Please design the cap that closes the screw pocket in a robot's forearm hub. Fitters open it to reach eight M3 screws, and it should need no tool beyond a fingernail or a flat blade.

Datum is the pocket's floor, on the hub axis. The pocket is Ø54, with a groove Ø55.5 from 1 to 3 mm above the floor. The screw heads stand 3 high on a Ø44 circle. Two cables leave the centre, rise to 10.3 and turn into a Ø12 channel on the forearm's side; its axis is 6.3 above the floor. A rubber sleeve, Ø12.6 outside, lines the channel and stands 1 into the pocket. On the opposite side the hub's rim has a notch 12 wide, open from 5 above the floor upward.

The outside follows the forearm's surface, supplied as data. On the centre line it lies 18 above the floor at 23 mm toward the forearm, and 10 at 27 mm the other way. Indoor use, occasional knocks, 1,000 a year.

A cap that snaps in and peels out by hand must give, so it is moulded in TPU. A hard plastic would need slits in its skirt.

The skirt is Ø53.8 with a 1.5 wall, which leaves about 0.7 to the screw heads. A bead stands 0.6 out from it, to Ø55. It squeezes 0.5 a side through the Ø54 pocket and opens in the groove. Its lower side is sloped for entry, its upper side square to hold. The mould parts at the bead's crest.

The top is 2.2 thick and carries on the forearm's surface. Toward the forearm the skirt has an opening about 13.5 wide, so the cables pass from the Ø12 channel. It narrows upward for draft, to 12.7 at the channel's axis, which just clears the Ø12.6 sleeve. Its top, 12.5 above the floor, presses 0.1 into the sleeve's rubber, which gives. At the opposite side a recess 8 wide and 2 deep leaves a lip under the rim. A nail or blade reaches it through the hub's notch.

CAD program (CadQuery, mm):

```python
"""Hub cap. The hub axis is y, the pocket's floor lies at y = 101, and z points toward the forearm."""

import math
import cadquery as cq

FOREARM_LENGTH = 426
FOREARM_R = 46
HUB_R = 39
BAND_WIDTH = 35
ELBOW_DROP = 117.5
FOREARM_TOP = FOREARM_LENGTH - ELBOW_DROP - BAND_WIDTH
HUB_FACE = 59
FOREARM_ROWS = (
    (-FOREARM_R, FOREARM_TOP, FOREARM_R, FOREARM_TOP, FOREARM_R, 2),
    (-46, 250, 46, 250, 46, 2),
    (-46, 195, 46, 207, 46, 2),
    (-46, 135, 46, 171, 43, 2),
    (-11, 123, 53, 151, 40, 2.2),
    (42, 112, 96, 128, 38, 2.4),
    (70, 82, 120, 82, 38, 2.5),
    (72, 45, 120, 23, 39, 2.4),
    (68, 39, 114, -37, 39, 2.2),
    (63, 39, 90, -39, 39, 2),
    (61, 39, 70, -39, 39, 2),
    (HUB_FACE, HUB_R, HUB_FACE, -HUB_R, HUB_R, 2),
)
COVER_WALL = 2.2
HUB_WEB = 4
HUB_CAP_R = 27
HUB_CHANNEL_D = 12
SNAP_BEAD = 0.6
SNAP_WIDTH = 2
SNAP_PLAY = 0.1
SKIRT_WALL = 1.5
PRY_WIDTH = 8
PRY_DEPTH = 2
PRY_LIP = 8
J5_MOUNT = 74
FACE = 17.5
OUTPUT = 5.5
HUB_SEAT = J5_MOUNT + FACE + OUTPUT
HUB_BACK = HUB_SEAT + HUB_WEB


def faired(rows, steps=4):
    """Sections at even steps along the cubic B-spline that the guide rows control; it starts and ends in the first and last row."""
    rows = [[2 * a - b for a, b in zip(rows[0], rows[1])], *rows, [2 * a - b for a, b in zip(rows[-1], rows[-2])]]
    out = []
    for k in range(len(rows) - 3):
        for t in (i / steps for i in range(steps + (k == len(rows) - 4))):
            weights = ((1 - t) ** 3, 3 * t**3 - 6 * t**2 + 4, -3 * t**3 + 3 * t**2 + 3 * t + 1, t**3)
            out.append([sum(w * v for w, v in zip(weights, column)) / 6 for column in zip(*rows[k : k + 4])])
    return out


AROUND = 24


def section(row):
    ya, za, yb, zb, half, full = row
    a, b, side = cq.Vector(0, ya, za), cq.Vector(0, yb, zb), cq.Vector(half, 0, 0)
    turns = [(math.sin(2 * math.pi * k / AROUND), math.cos(2 * math.pi * k / AROUND)) for k in range(AROUND)]
    return [(a + b) * 0.5 + ((b - a) * (u / 2) + side * v) * (abs(u) ** full + abs(v) ** full) ** (-1 / full) for u, v in turns]


def tangent(points, k):
    return (points[(k + 1) % AROUND] - points[k - 1]) * (2 / 3) - (points[(k + 2) % AROUND] - points[k - 2]) * (1 / 12)


def hoop(points):
    """A smooth closed section in two halves. Their unequal parameters keep the loft from turning it over."""
    half, out, back = AROUND // 2, tangent(points, 0), tangent(points, AROUND // 2)
    first = cq.Edge.makeSpline(points[: half + 1], tangents=[out, back], parameters=list(range(half + 1)), scale=False)
    second = cq.Edge.makeSpline(
        [*points[half:], points[0]], tangents=[back * 0.5, out * 0.5], parameters=list(range(0, AROUND + 1, 2)), scale=False
    )
    return cq.Wire.assembleEdges([first, second])


def skin(wall=0):
    """The forearm's outer body, or with a wall the room inside it."""
    sections = [section(row) for row in faired(FOREARM_ROWS)]
    inner = []
    for i, points in enumerate(sections):
        middle, inset = sum(points, cq.Vector()) * (1 / AROUND), []
        for k, p in enumerate(points):
            normal = (tangent(points, k).cross(sections[i + 1][k] - sections[i - 1][k]) if 0 < i < len(sections) - 1 else middle - p).normalized()
            inset.append(p + normal * math.copysign(wall, normal.dot(middle - p)))
        inner.append(inset)
    return cq.Workplane(obj=cq.Solid.makeLoft([hoop(points) for points in inner]))


def bored(outline):
    """The solid of an outline of (r, y) points turned about the hub axis."""
    points = [(0, outline[0][1]), *outline, (0, outline[-1][1])]
    return cq.Workplane("XY").polyline(points).close().revolve(360, (0, 0, 0), (0, 1, 0))


def hub_cap_outline():
    r, ledge = HUB_CAP_R - SNAP_PLAY, HUB_BACK + 1 + SNAP_WIDTH - SNAP_PLAY
    return [(r - 0.2, HUB_BACK), (r, ledge - 1.7), (r + SNAP_BEAD, ledge - 0.6), (r + SNAP_BEAD, ledge), (r, ledge), (r - 0.45, HUB_BACK + 25)]


def pry_recess(wall=0, top=PRY_LIP):
    """The room for a nail or blade under the cap's lip, or with a wall the skirt round it."""
    inner, slope = HUB_CAP_R - SNAP_PLAY - PRY_DEPTH - wall, 1 if wall else -1
    width, height = PRY_WIDTH + 2 * wall, 4 * PRY_DEPTH
    growth = 2 * slope * (top + 1) * math.tan(math.radians(1))
    return (
        cq.Workplane("XZ", origin=(0, HUB_BACK - 1, -inner - height / 2))
        .rect(width, height)
        .workplane(offset=-top - 1)
        .rect(width + growth, height + growth)
        .loft(ruled=True)
    )


def hub_cap_hollow():
    return (
        skin(COVER_WALL)
        .intersect(bored([(HUB_CAP_R - SKIRT_WALL, HUB_BACK - 1), (HUB_CAP_R - SKIRT_WALL - 0.6, HUB_BACK + 25)]))
        .cut(pry_recess(SKIRT_WALL, 25))
    )


def hub_cap_notch():
    size = HUB_CHANNEL_D + 1.5
    low, high = size / 2, size / 2 - size / math.tan(math.radians(87))
    return (
        cq.Workplane("XY", origin=(0, HUB_BACK - 1, HUB_CAP_R - 5))
        .polyline([(-low, 0), (low, 0), (high, size), (-high, size)])
        .close()
        .extrude(8)
    )


result = (
    skin()
    .intersect(bored(hub_cap_outline()))
    .cut(hub_cap_hollow())
    .cut(hub_cap_notch())
    .cut(pry_recess())
)
```
